This frame joins the covers, arms, battery and boards of a 168 g folding quadcopter, 100,000 a year; x runs aft and z up from the floor, in mm. Top covers sit at z 34.9, screwed from below at (−34, ±24), (−53.3, ±22) and (55.9, ±13); a light strip rests at z 40.9 round the nose; the belly joins along a seam from (x 2, z 33.7) to (18, 17.4), with screws at (−24, ±14.5) and camera bearings at (x −45.5, z 21.4) to close; the main board lies at z 37 on screws at (−29, ±12) and (46.5, ±12), and an LED board, 28 × 9, stands at x −57.4. Arm rings, bored 4.3 and 5.4 high, turn at (−14.3, ±25.7, 35) and (43.5, ±25.7, 11.5), each with 0.71 N of lift 74 mm out, and a battery 32.8 wide slides in from the tail, between z 17.55 and 33.45, to a flanged plug at x −15.5. Each front arm stands open at 120° from aft and folds to 4.5°; at both, a sprung ridge under it, 4.8 from the hinge's axis, clicks into the deck. A hard press on the power button lands on the main board at x 35.2, which needs backing there.

So many interfaces in one piece, at this volume, call for an ABS injection moulding. Its parting follows the belly seam, and one core forms the battery tunnel.

A 1.2 mm deck at z 33.7 to 34.9 ties everything together. The rear hinge posts hang from the chassis, 4.1 mm across in the 4.3 mm rings, and ribs 0.1 mm above each ring take the arm's lift. At the front, short 4.1 mm spigots stand on the deck and let the hinge screws through.

The guide walls leave the battery 0.25 mm on each side and flare at the tail, so that it finds its way in. Ribs under the deck form a pocket round the plug's flange, which takes both push and pull. Two tongues reach down to close the camera's bearings.

The cover screws sit in raised seats, which sink their heads. Bosses lift the main board 2.1 mm off the deck, and windows in the deck pass cables and cooling air.

CAD program (build123d, mm):

```python
"""Chassis."""

import functools
import math
from build123d import *

WALL, THIN, DRAFT, RIB_DRAFT, SHUT_OFF = 1.2, 1.0, 1.0, 0.6, 3.0
SEAM = 0.15
SHELL_SCREW_L = 6
SHELL_PILOT = 1.42
SHELL_CLEAR = 2.0
SHELL_BORE = 3.6
SHELL_BOSS = 3.6
SMALL_PILOT = 1.1
SMALL_BOSS = 3.0
SEAT_D = 5.6
SEAT_DEPTH = 1.6
LOW_RIM_Z = 17.4
DECK_Z = 33.7
RIM_Z = 34.9
WING_Z, WING_T = 9.8, 1.6  # underside and thickness of the rear hinge plates
SIDE_SEAM = ((2, DECK_Z), (18, LOW_RIM_Z))  # x, z of the slanted seam between chassis and belly
ARM_W = 10.5
ARM_H = 7
ROOT_H = 5.4
FRONT_HINGE, FRONT_Z, FRONT_OPEN, FRONT_FOLDED = (-14.3, 25.7), 35, 120, 4.5
REAR_HINGE, REAR_Z, REAR_OPEN, REAR_FOLDED = (43.5, 25.7), 11.5, 64, 174
POST_D = 4.1
COLLAR_D = 6.6
WEB_L = 8
SPIGOT_H = 2.8
END_PLAY = 0.1
SLOT_PLAY = 0.5
POST_PILOT = (8, 11)
DETENT_AT, DETENT_L, DETENT_TIP, DETENT_H, DETENT_FLANK, DETENT_PRELOAD = 4.8, 2.4, 0.9, 1.2, 50, 0.6
EDGE_R = 1.1
NOSE = [(-65.6, 0, 130), (-63.2, 22, 13), (-53, 28.8, 18)]  # outline of the light strip and the chin under it
STRIP_END = (-47.6, 29.1, 0)
STRIP_Z = (40.9, 42, 43.2)
TOP_SCREWS, NOSE_SCREWS, TAIL_SCREWS = (-34, 24), (-53.3, 22), (55.9, 13)
BUTTON_LEG_X = 35.2
DECK = [*NOSE, STRIP_END, (-47.5, 30.9, 0), (-10.1, 30.9, 1.8), (0.4, 20.9, 0), (63, 20.9, 3), (64.1, 0, 150)]
HAUNCH = [(23.5, 19, 0), (42, 33, 3), (53, 32.6, 4), (62.8, 23.2, 2), (62.8, 19, 0)]
HAUNCH_ARC = [(17, 30), (27, 26.6), (34, 20.6)]  # y, z over the rear hinge
DECK_WINDOWS = [(-34.7, 0, 4, 22), (6, 0, 14, 18), (25, 0, 14, 18)]  # x, y, length, width: cables and cooling air
RISER = (38, 18.8, 7.4, 1.6)  # the rear motor wires come up here, behind the battery's guide walls
LIPS = [(-33, 28.5, 12), (12, 18.3, 14)]  # x, y, length: they locate the top shell
BELLY = [(-37.4, 20.7, 5), (63.8, 20.7, 2), (63.8, 9, 1.5), (56.5, 7, 0)]
BELLY_SCREWS, BELLY_SEAT_Z = (-24, 14.5), 19
GUIDE_X, STOP_L = (-12, 30, 55, 62.6), 7  # the battery's side guides: shallow, then full walls that flare into the door; the ribs behind the front stops
DOOR = [(52, 15.5, 0), (61.5, 16.65, 0), (73, 19.5, 0)]  # a funnel for the battery
BELLY_LIP_X = -28
TILT_AT = (-45.5, 21.4)
TRUNNION_D = 3
SERVO_BOSS_D = 7.2
CHEEK = [(-51.2, 7.3, 1), (-51.2, 26.3, 1.6), (-39.8, 26.3, 1.6), (-32, 15.5, 0), (-32, 7.3, 0)]  # the belly's cheeks beside the pod; the right one holds the servo
POCKET_PLAY = 0.15
BOARD_W = 30
BOARD_Z = 37
BOARD_SCREWS = [(x, y) for x in (-29, 46.5) for y in (-12, 12)]
LED_X = -57.4
LED_W = 28
SMALL_BOARD_T = 0.8
BATTERY = [(-15.5, 16.4, 1.6), (64, 16.4, 1.2), (66, 14.8, 1.2)]
BATTERY_PLAY = 0.25
GUARD_Z = 22
SOCKET = (7, 9, 6)
PLUG_L = 5
CONTACT = (5.5, 0.5, 3, 2.2)
PLUG_FLANGE, PLUG_WIRE_X, POWER_WIRE = (1.6, 13), -17.5, 1.3  # the flange that the chassis holds: thickness, width; the plug's two 20 AWG leads
HALF = ARM_W / 2
PLATE_PLAY = FRONT_Z - RIM_Z
CONTACT_Z = GUARD_Z + SMALL_BOARD_T + SOCKET[2] / 2
SEAT_TOP = DECK_Z + SEAT_DEPTH + WALL
CUT, KEEP = Mode.SUBTRACT, Mode.INTERSECT


def tan(angle):
    return math.tan(math.radians(angle))


def pair(point):
    """A place on the right side and its twin on the left."""
    return [(point[0], point[1]), (point[0], -point[1])]


def flip(corners, side):
    return [(x, side * y, *rest) for x, y, *rest in corners]


def both(half):
    """The whole outline from its right half."""
    return [*half, *flip([c for c in half if c[1]], -1)[::-1]]


def oblong(x, y, length, width, radius=0):
    return [(x + i * length / 2, y + j * width / 2, radius) for i, j in ((-1, -1), (1, -1), (1, 1), (-1, 1))]


def contour(corners, z=0, inset=0):
    """The lines and arcs round corners (x, y, radius) at height z, drawn in by inset."""
    points = [Vector(c[0], c[1], z) for c in corners]
    hand = math.copysign(1, sum(a.cross(b).Z for a, b in zip(points, points[1:] + points[:1])))
    turns = []
    for k, p in enumerate(points):
        a, b = (p - points[k - 1]).normalized(), (points[(k + 1) % len(points)] - p).normalized()
        bend = math.atan2(a.cross(b).Z, a.dot(b))
        if abs(bend) < 1e-6:
            continue
        p += Vector(-a.Y - b.Y, a.X + b.X) * (hand * inset / (1 + a.dot(b)))
        radius = corners[k][2] if len(corners[k]) > 2 else 0
        radius = radius and max(radius - math.copysign(1, bend) * hand * inset, 0.3)
        run = radius * abs(math.tan(bend / 2))
        turns.append((p - a * run, p + (b - a).normalized() * radius * (1 / math.cos(bend / 2) - 1), p + b * run, radius))
    edges = []
    for (start, middle, end, radius), after in zip(turns, turns[1:] + turns[:1]):
        edges += [Edge.make_three_point_arc(start, middle, end)] if radius else []
        edges.append(Edge.make_line(end, after[0]))
    return edges


def plan(corners, z=0, inset=0):
    return Face(Wire(contour(corners, z, inset)))


def ruled(*levels):
    """A straight loft through contours, edge to edge; its flat and conical faces stay true planes and cones."""
    faces = [Face(Wire(levels[0])), Face(Wire(levels[-1]))]
    for a, b in (edges for low, high in zip(levels, levels[1:]) for edges in zip(low, high)):
        if a.geom_type == GeomType.LINE and (a % 0).cross(b % 0).length < 1e-7:
            faces.append(Face(Wire.make_polygon([a @ 0, a @ 1, b @ 1, b @ 0])))
        elif a.geom_type == GeomType.CIRCLE and (a.arc_center - b.arc_center).cross(a.normal()).length < 1e-7 and (a % 0 - b % 0).length < 1e-7:
            faces.append(Face.revolve(Edge.make_line(a @ 0, b @ 0), math.degrees(a.length / a.radius), Axis(a.arc_center, (a % 0).cross(a % 0.5))))
        else:
            faces.append(Face.make_surface_from_curves(a, b))
    return Solid(Shell(faces))


def block(corners, z0, z1, draft=0, inset=0):
    """An outline raised from z0 to z1; it narrows by the draft on the way."""
    return ruled(contour(corners, z0, inset), contour(corners, z1, inset + abs(z1 - z0) * tan(draft)))


def rib(x, y, length, width, tip, root):
    """A rib with these sizes at its tip, thicker toward its root."""
    return block(oblong(x, y, length, width), tip, root, -RIB_DRAFT)


def peg(d, z0, z1, draft=0):
    """A round peg, d across at z0; it narrows by the draft toward z1."""
    place, height = Plane((0, 0, z0), (1, 0, 0), (0, 0, math.copysign(1, z1 - z0))), abs(z1 - z0)
    return Solid.make_cone(d / 2, d / 2 - height * tan(draft), height, place) if draft else Solid.make_cylinder(d / 2, height, place)


def pilot(z, depth=SHELL_SCREW_L):
    """The cored hole for a shell screw, from the end of its boss upward."""
    return peg(SHELL_PILOT, z, z + depth, RIB_DRAFT)


def across(profile, y0, y1):
    """A side profile (x, z, radius) drawn out from y0 to y1."""
    return Solid.extrude(Plane.XZ.offset(-y0) * plan(profile), (0, y1 - y0, 0))


def detent_slots(hinge, opened, folded, z, plate):
    """The slots through the hinge plates, z at their top, into which an arm's ridge clicks; the open arm's runs out at the plate's edge."""
    mouth, throat, start = DETENT_TIP + 2 * (DETENT_H - PLATE_PLAY - DETENT_PRELOAD) * tan(DETENT_FLANK), DETENT_TIP + 0.2, DETENT_AT - DETENT_L / 2 - 0.3
    levels = ((mouth, z), (throat, z - (mouth - throat) / 2 / tan(DETENT_FLANK)), (throat - 0.06, z - plate))
    slot = lambda length: ruled(*[contour(oblong(start + length / 2, 0, length, width, 0.5), level) for width, level in levels])
    return [Location((hinge[0], side * hinge[1]), side * angle) * slot(length) for angle, length in ((opened, 6), (folded, DETENT_L + 0.6)) for side in (1, -1)]


def hinge_post(hand, roof):
    """A post that hangs from a shell, placed as its open arm is. Four ribs take the arm's thrust on their ends; three run on to the walls and the stop."""
    shoulder, collar, stop = ROOT_H + END_PLAY, COLLAR_D / 2, HALF + THIN / 2
    with BuildPart() as post:
        add([rib((WEB_L - collar) / 2, 0, WEB_L + collar, THIN, shoulder, roof), rib(0, hand * (stop - WEB_L) / 2, THIN, WEB_L + stop, shoulder, roof)])
        with BuildPart(mode=CUT):
            add(peg(3 * WEB_L, 0, ROOT_H + SLOT_PLAY))
            add(peg(COLLAR_D - 0.2, 0, ARM_H, -RIB_DRAFT), mode=CUT)
        add(peg(POST_D - 2 * SPIGOT_H * tan(RIB_DRAFT), SPIGOT_H - PLATE_PLAY, roof, -RIB_DRAFT))
    return post.part


def nose_outline():
    return both([*NOSE, (STRIP_END[0] + 10, STRIP_END[1] + 10 * (STRIP_END[1] - NOSE[2][1]) / (STRIP_END[0] - NOSE[2][0]), 0)])


def side_seam(up):
    """All that lies above (up = 1) or below (-1) the seam between chassis and belly."""
    return across([(-100, DECK_Z), *SIDE_SEAM, (100, LOW_RIM_Z), (100, 20 + 50 * up), (-100, 20 + 50 * up)], -60, 60)


def haunch(side, inset):
    """The bulge over a rear hinge."""
    with BuildPart() as barrel:
        with BuildSketch(Plane.YZ):
            with BuildLine():
                points = [(side * y, z - 1.2 * inset) for y, z in HAUNCH_ARC]
                ThreePointArc(*points)
                Polyline(points[2], (points[2][0], 5), (points[0][0], 5), points[0])
            make_face()
        extrude(amount=70)
    with BuildPart() as bulge:
        add(block(haunch_outline(side, inset), LOW_RIM_Z - (inset > 0), DECK_Z, 2, inset))
        add(barrel.part, mode=KEEP)
        if not inset:
            fillet([e for e in bulge.faces().sort_by(Axis.Z)[-1].edges() if abs(e.center().Y) > HAUNCH[0][1] + 0.5], EDGE_R)
    return bulge.part


def haunch_outline(side, inset):
    """A room reaches on through the body's wall."""
    (x0, y0, _), (x1, y1, _), reach = HAUNCH[0], HAUNCH[1], 1.6 * inset
    return flip([(x0 - reach * (x1 - x0) / (y1 - y0), y0 - reach, 0), *HAUNCH[1:-1], (HAUNCH[-1][0], HAUNCH[-1][1] - reach, 0)], side)


@functools.cache
def skirt_room(inset):
    """The battery tunnel and the hollows of the haunches."""
    with BuildPart() as room:
        add(block(both([(SIDE_SEAM[0][0] - 3, DECK[-2][1], 0), *DECK[-2:]]), RIM_Z - inset, LOW_RIM_Z - 1, -RIB_DRAFT, inset))
        add([haunch(1, inset), haunch(-1, inset)])
    return room.part


def battery_door():
    return block(both(DOOR), DECK_Z, LOW_RIM_Z - 1, -SHUT_OFF)


def guide_wall(side):
    """It steers the battery from the door on, and shuts the rear motor's wires off from it."""
    _, start, flare, end = GUIDE_X
    inner, outer = BATTERY[0][1] + BATTERY_PLAY, RISER[1] - RISER[3] / 2 - 0.1
    return block(flip([(start, inner), (end, inner), (end, outer + THIN), (flare, outer), (start, outer)], side), DECK_Z, LOW_RIM_Z, RIB_DRAFT)


def plug_pocket(side):
    """Half of the pocket for the battery plug's flange: it takes both push and pull, and its side wall is the battery's stop."""
    face, tip = BATTERY[0][0], CONTACT_Z - SOCKET[2] / 2
    back, wall, neck = face - PLUG_L, PLUG_FLANGE[1] / 2 + POCKET_PLAY + WALL / 2, SOCKET[1] / 2 + POCKET_PLAY
    return [rib(face - 0.1 - PLUG_L, side * wall, 2 * PLUG_L, WALL, tip, DECK_Z), rib(back - POCKET_PLAY - WALL / 2, side * wall / 2, WALL, wall, tip, DECK_Z),
            rib(back + PLUG_FLANGE[0] + POCKET_PLAY + WALL / 2, side * (wall + neck) / 2, WALL, wall - neck, tip, DECK_Z)]


CORNERS = {  # hinge, side, underside, open and folded angle, hand, the hub's heading and each blade's swing as they stand
    "front right": (FRONT_HINGE, 1, FRONT_Z, FRONT_OPEN, FRONT_FOLDED, 1, 23, (3, 16)),
    "front left": (FRONT_HINGE, -1, FRONT_Z, FRONT_OPEN, FRONT_FOLDED, -1, 100, (67, 3)),
    "rear right": (REAR_HINGE, 1, REAR_Z, REAR_OPEN, REAR_FOLDED, -1, 20, (-75, 71)),
    "rear left": (REAR_HINGE, -1, REAR_Z, REAR_OPEN, REAR_FOLDED, 1, 130, (101, 3))}
ARMS = [Location((hinge[0], side * hinge[1], z), (0, 0, side * angle)) for hinge, side, z, angle, *_ in CORNERS.values()]
HANDS = [corner[5] for corner in CORNERS.values()]

tilt_x, tilt_z = TILT_AT
sunk = [*pair(TOP_SCREWS), *pair(NOSE_SCREWS), *pair(TAIL_SCREWS)]
with BuildPart() as room:
    add(skirt_room(WALL))
    add([guide_wall(1), guide_wall(-1)], mode=CUT)
    add(battery_door())
    add([place * hinge_post(hand, DECK_Z - 2 - REAR_Z) for place, hand in zip(ARMS[2:], HANDS[2:])], mode=CUT)
with BuildPart() as chin:
    add(block(nose_outline(), RIM_Z, STRIP_Z[0], DRAFT))
    add(block(nose_outline(), STRIP_Z[0], RIM_Z, DRAFT, WALL + 0.1), mode=CUT)
    add(across([(-70, RIM_Z), (STRIP_END[0], RIM_Z), (STRIP_END[0] - 0.1, STRIP_Z[0]), (-70, STRIP_Z[0])], -40, 40), mode=KEEP)
with BuildPart() as chassis:
    add(block(both(DECK), RIM_Z, LOW_RIM_Z, -RIB_DRAFT))
    add(side_seam(-1), mode=CUT)
    add([haunch(1, 0), haunch(-1, 0), chin.part])
    add(room.part, mode=CUT)
    # hinges
    add([place * hinge_post(hand, LOW_RIM_Z - REAR_Z) for place, hand in zip(ARMS[2:], HANDS[2:])])
    with Locations(*pair(REAR_HINGE)):
        add(pilot(WING_Z + WING_T + SPIGOT_H, POST_PILOT[1]), mode=CUT)
    with Locations(*pair(FRONT_HINGE)):
        add([peg(ARM_W + 2, DECK_Z, RIM_Z), peg(POST_D, RIM_Z, RIM_Z + SPIGOT_H, RIB_DRAFT)])
        add(peg(SHELL_CLEAR, DECK_Z, RIM_Z + SPIGOT_H), mode=CUT)
    add(detent_slots(FRONT_HINGE, FRONT_OPEN, FRONT_FOLDED, RIM_Z, WALL), mode=CUT)
    for place, hand in zip(ARMS[:2], HANDS[:2]):  # they back the feet of the top shell's jambs
        with Locations(place):
            add(rib(6, hand * (HALF + WALL + 0.2 + STOP_L / 2), WALL + 0.2, STOP_L, 2.5, -PLATE_PLAY))
    # on the deck: screw seats, lips, board bosses, holders of the LED board
    with Locations(*sunk):
        add(peg(SEAT_D, SEAT_TOP, RIM_Z, -DRAFT))
        add([peg(SHELL_BORE, DECK_Z + SEAT_DEPTH, DECK_Z, -DRAFT), peg(SHELL_CLEAR, DECK_Z, SEAT_TOP)], mode=CUT)
    add([rib(x, side * y, length, THIN, RIM_Z + 1.2, RIM_Z) for x, y, length in LIPS for side in (1, -1)])
    with Locations(*BOARD_SCREWS):
        add(peg(SMALL_BOSS + 0.4, BOARD_Z, RIM_Z, -DRAFT))
        add(peg(SMALL_PILOT, DECK_Z, BOARD_Z), mode=CUT)
    add(rib(BUTTON_LEG_X, 0, WALL, BOARD_W - 7, BOARD_Z, RIM_Z))
    for side in (1, -1):
        add(rib(LED_X - SMALL_BOARD_T / 2, side * (LED_W / 2 - 0.1), 3.1, 2.6, RIM_Z + 3, RIM_Z))
    add(block(oblong(LED_X - SMALL_BOARD_T / 2, 0, SMALL_BOARD_T + 0.2, LED_W + 0.2), RIM_Z, RIM_Z + 3.1, -RIB_DRAFT), mode=CUT)
    # under the deck: the tongues that close the camera's bearings, battery guides, the plug's pocket, belly lips and posts
    for side, d in ((1, SERVO_BOSS_D), (-1, TRUNNION_D)):
        tip, y = tilt_z + d / 2 + POCKET_PLAY, side * (CHEEK[0][1] + WALL / 2 + 0.1)
        add(ruled(contour(oblong(tilt_x, y, d, THIN), tip), contour(oblong(tilt_x, y, d + 2 * (DECK_Z - tip) * tan(SHUT_OFF), WALL), DECK_Z)))
        add(rib((GUIDE_X[0] + GUIDE_X[1] + 1) / 2, side * (BATTERY[0][1] + BATTERY_PLAY + THIN / 2 + 0.1), GUIDE_X[1] + 1 - GUIDE_X[0], THIN, DECK_Z - 3, DECK_Z))
        add(plug_pocket(side))
        add(rib(BELLY_LIP_X, side * (BELLY[0][1] - WALL - THIN / 2 - SEAM), 6, THIN, DECK_Z - 1.5, DECK_Z))
    add(rib(BATTERY[0][0] - 0.5 - PLUG_L / 2, 0, PLUG_L, THIN, CONTACT_Z + SOCKET[2] / 2, DECK_Z))
    with Locations(*pair(BELLY_SCREWS)):
        add(peg(SHELL_BOSS, BELLY_SEAT_Z + WALL, DECK_Z, -RIB_DRAFT))
        add(pilot(BELLY_SEAT_Z + WALL), mode=CUT)
    with BuildSketch(Plane.XY.offset(DECK_Z)):  # windows
        for x, y, length, width in [*DECK_WINDOWS, RISER, (RISER[0], -RISER[1], *RISER[2:])]:
            with Locations((x, y)):
                RectangleRounded(length, width, 0.7)
        with Locations(*pair((PLUG_WIRE_X, CONTACT[3]))):
            Circle(POWER_WIRE / 2 + 0.5)
    extrude(amount=WALL, mode=CUT)

result = chassis.part
```
